Eleven of these, pushed end to end behind a 0.33 m leader, connect a pool cleaner to its pump and must reach at least 6.5 m. One end fits over a standard 38 mm pool hose spigot, 26 mm long with a 38.5 mm bead just beyond it, and the other end offers the same spigot to the next section. They carry 4 m³/h at 0.3 bar of suction, and up to 0.8 bar if the inlet blocks. The hose must bend easily so that it doesn't steer the head, hold a 60 N pull, go together by hand and lie in the sun all summer. No piece may be longer than 750 mm. That makes 550,000 a year at low cost.

At 550,000 a year, separate cuffs would mean over a million extra joints, so hose and cuffs are blown in one piece. LDPE is limp, cheap and light; it must be a UV-stabilised grade, as plain LDPE turns brittle in the sun.

The section is 658 mm long and adds 627 mm once joined, so eleven give 6.9 m before the leader. Ribs 3 mm deep at a 4.5 mm pitch let it bend and hold it round. The ribs are 39.5 mm across, the bands beside the cuffs 40.8 mm, and the bore is at least 31.5 mm.

The wall is 1 mm throughout, since one even wall is easiest to blow. The male cuff is 38 mm. The female bore is 37.7 mm, set by that wall, and grips by 0.3 mm. The bead clicks into a hollow band behind the cuff; I estimate 85 N to part a wet joint.

The plain cuffs are the weak spot under suction. I put them at 0.6 to 1.1 bar, so the 0.8 bar case must be tested.

CAD program (FreeCAD, mm):

```python
"""Hose section. Thin, deeply corrugated hose with its cuffs: it bends limply, and its ribs bear a full vacuum; their crests are flat."""

import FreeCAD as App
import Part
from FreeCAD import Vector

HOSE_L, HOSE_D, HOSE_PITCH = 660, 39.5, 4.5
HOSE_ROOT_D, HOSE_ROOT_W, HOSE_CREST_W = 33.5, 1, 2.5
HOSE_WALL = 1  # one even wall in ribs and cuffs: it sets the female bore
CUFF_JOINT_D, CUFF_GRIP = 38, 0.3
CUFF_D = CUFF_JOINT_D - CUFF_GRIP + 2 * HOSE_WALL
CUFF_L, CUFF_BAND_L, CUFF_BAND_D = 26, 12, 40.8
CUFF_BEAD_D, CUFF_BEAD_L, CUFF_TIP_D = 38.5, 5, 36.5  # the bead clicks into the hollow of the next band
CUFF_FLARE, CUFF_FLARE_L = 0.8, 5


def male_cuff(start):
    """Diameter and station along the end of a male cuff: the steep back of its bead, and the long lead-in."""
    end = start + CUFF_L
    return [(CUFF_JOINT_D, end), (CUFF_BEAD_D, end + 0.4), (CUFF_BEAD_D, end + 1.5), (CUFF_TIP_D, end + CUFF_BEAD_L)]


def hose_profile(grooves, wall=0):
    """The points along the outside of a hose, or with the wall of its ribs along its bore: female cuff, band, ribs, band, male cuff."""
    cuff = HOSE_WALL if wall else 0

    def plain(*rows):
        return [Vector(d / 2 - cuff, 0, s) for d, s in rows]

    def root(s):
        return Vector(HOSE_ROOT_D / 2 - wall, 0, s)

    first = CUFF_L + CUFF_BAND_L
    last = first + (grooves - 1) * HOSE_PITCH + HOSE_ROOT_W
    end, side, step = last + CUFF_BAND_L, 0.8 * wall, 0.3 * cuff
    points = plain((CUFF_D + CUFF_FLARE, 0), (CUFF_D, CUFF_FLARE_L), (CUFF_D, CUFF_L - 0.6 + step), (CUFF_BAND_D, CUFF_L + step),
                   (CUFF_BAND_D, first - 0.7 - 0.7 * cuff))
    for k in range(grooves):
        s = first + k * HOSE_PITCH
        middle = s + (HOSE_ROOT_W + HOSE_PITCH) / 2
        points += [root(s - side), root(s + HOSE_ROOT_W + side)]
        if k < grooves - 1:
            points += [Vector(HOSE_D / 2 - wall, 0, middle + way * (HOSE_CREST_W / 2 - side)) for way in (-1, 1)]
    return points + plain((CUFF_BAND_D, last + 0.7 + 0.7 * cuff), (CUFF_BAND_D, end - 1 - step),
                          (CUFF_JOINT_D, end + 0.2 - step), *male_cuff(end))


HOSE_GROOVES = round((HOSE_L - 2 * (CUFF_L + CUFF_BAND_L) - CUFF_BEAD_L) / HOSE_PITCH)

outside, bore = hose_profile(HOSE_GROOVES), hose_profile(HOSE_GROOVES, HOSE_WALL)
profile = Part.Face(Part.makePolygon(outside + bore[::-1] + outside[:1]))
hose = profile.revolve(Vector(0, 0, 0), Vector(0, 0, 1), 360)

result = hose
Part.show(result)
```
